For the pump drive of a pool cleaner, design the gear that sits on the motor's shaft. The motor turns at 4,900 rpm in both directions and gives 0.037 N·m, or 0.088 at the peak.

The shaft is 3.175 mm in diameter, plain, and ends 11.5 mm above the motor's face, which is the datum. The motor's boss rises to 4 mm. The mating gear is an acetal ring with 45 internal teeth, module 0.6, 20° pressure angle and +0.4 profile shift. Its axis lies 9.9 mm from the motor's; its teeth start at 5.5 mm and its closed web is at 12.7 mm. Its tooth spaces are cut 0.2 mm wider for backlash, and its hub, 10.2 mm across, stands within the teeth from 6.5 mm up to the web. Ratio 3.75:1. The drive is greased and dry, and 50,000 are needed a year.

The ratio sets 12 teeth. Unshifted, so few would be undercut; they need a shift of at least 0.29 ((17 - 12) / 17), and the ring's +0.4 covers that. The ring's wider spaces give the backlash, so the pinion's teeth keep their full thickness.

Brass C360 turns and hobs quickly and runs well against acetal. The blank is turned, drilled and reamed in one holding, then hobbed on its bore, so the teeth run true to the shaft.

The bore is 3.15 mm, a press fit with 0.025 mm of interference. It needs no key or screw, for which there would be no room: the tooth roots are 6.2 mm across, which leaves a 1.5 mm wall. A 0.3 mm chamfer at one end leads the shaft in.

At 7 mm long, the pinion stands 0.5 mm clear of the motor's boss and 1.2 mm below the ring's web. Its tips, 8.88 mm across, clear the ring's hub by 0.36 mm.

The part in build123d (millimetres):

```python
"""Pinion. z = 0 is its lower, chamfered end, 4.5 mm above the motor's face."""

from math import acos, cos, degrees, pi, radians, sin, tan
from build123d import *

MODULE = 0.6
PRESSURE_ANGLE = 20
SHIFT = 0.4
PINION_TEETH = 12
PINION_W = 7
MOTOR_SHAFT = 3.175
PINION_BORE = MOTOR_SHAFT - 0.025


def polar(r, angle):
    return r * cos(radians(angle)), r * sin(radians(angle))


def gear_plan(teeth, depth, height, play=0):
    """Shifted involute teeth, one of them on +y, that reach depth under and height over the pitch circle and are play too thick."""
    pressure, pitch = radians(PRESSURE_ANGLE), MODULE * teeth / 2
    base, root, tip = pitch * cos(pressure), pitch - depth, pitch + height

    def flank(r, middle, side):
        roll = acos(min(1, base / r))
        half = (MODULE * (pi / 2 + 2 * SHIFT * tan(pressure)) + play) / (2 * pitch) + tan(pressure) - pressure - tan(roll) + roll
        return polar(r, middle + side * degrees(half))

    start, step = max(root, base), 360 / teeth
    with BuildSketch() as plan:
        with BuildLine():
            for middle in (90 + k * step for k in range(teeth)):
                for side in (-1, 1):
                    ThreePointArc(*[flank(r, middle, side) for r in (start, (2 * start + tip) / 3, tip)])
                    if root < base:
                        Line(flank(root, middle, side), flank(base, middle, side))
                Line(flank(tip, middle, -1), flank(tip, middle, 1))
                Line(flank(root, middle, 1), flank(root, middle + step, -1))
        make_face()
    return plan.sketch


with BuildPart() as pinion:
    with BuildSketch():
        add(gear_plan(PINION_TEETH, (1.25 - SHIFT) * MODULE, (1 + SHIFT) * MODULE))
        Circle(PINION_BORE / 2, mode=Mode.SUBTRACT)
    extrude(amount=PINION_W)
    chamfer(pinion.edges().filter_by(GeomType.CIRCLE).filter_by(lambda edge: abs(edge.radius - PINION_BORE / 2) < 0.01).sort_by(Axis.Z)[0], 0.3)

result = pinion.part
```
